Please design the gas nozzle for a robot's welding torch, 350 A at 60% duty.

It screws onto a brass seat. Datum is the seat's shoulder, 22 mm in outside diameter; the seat behind it is 25 mm. An M20 x 1 thread runs from 1 to 12 mm, where the seat ends. A loose ceramic ring, 18.8 mm outside, 13.2 mm inside and 3.9 mm thick, lies on that end, and your part has to keep it there.

On the axis stands live metal: 13 mm in diameter to 34 mm, then the contact tip, 8 mm to 56 mm and tapering to 5 mm at 62 mm. Keep 2 mm or more from all of it. The tip should end 2 mm inside the mouth.

About 15 l/min of gas must leave as an even, calm stream. Arc heat and spatter hit the mouth, and the torch has to reach into corners. 400 a year for new torches.

The arc heats the mouth, and the main way out for that heat is back into the seat. Copper conducts it best. Chrome plating makes spatter easier to knock off. It is turned and threaded from bar, and tumbled before plating.

The length is 64 mm, which leaves the tip 2 mm inside. The bore steps from 20 to 17.5 mm at 16 mm. That step holds the 3.9 mm ceramic ring against the seat's end, with 0.1 mm of play so the nozzle still tightens on the shoulder. The M20 x 1 thread engages over 9 mm.

Round the 13 mm live part 2.25 mm stays free. From 34 mm the bore narrows to 14 mm at the mouth. Round the tip's end that leaves about 140 mm², so 15 l/min flows out at about 1.8 m/s.

Outside, it keeps the seat's 25 mm for 30 mm, then tapers to 17 mm to get into corners. The mouth's wall is 1.5 mm.

CAD program (OpenSCAD, mm):

```openscad
/* Nozzle. */

$fn = 96;

bevel = 1;

// [diameter, height] round the section
nozzle = [
    [20.5, 0], [25 - 2 * bevel, 0], [25, bevel], [25, 30], [17, 64],
    [14, 64], [17.5, 34], [17.5, 16], [20, 16], [20, 3], [20.5, 3]
];

module revolved(profile) {
    rotate_extrude()
        polygon([for (p = profile) [p[0] / 2, p[1]]]);
}

revolved(nozzle);
```
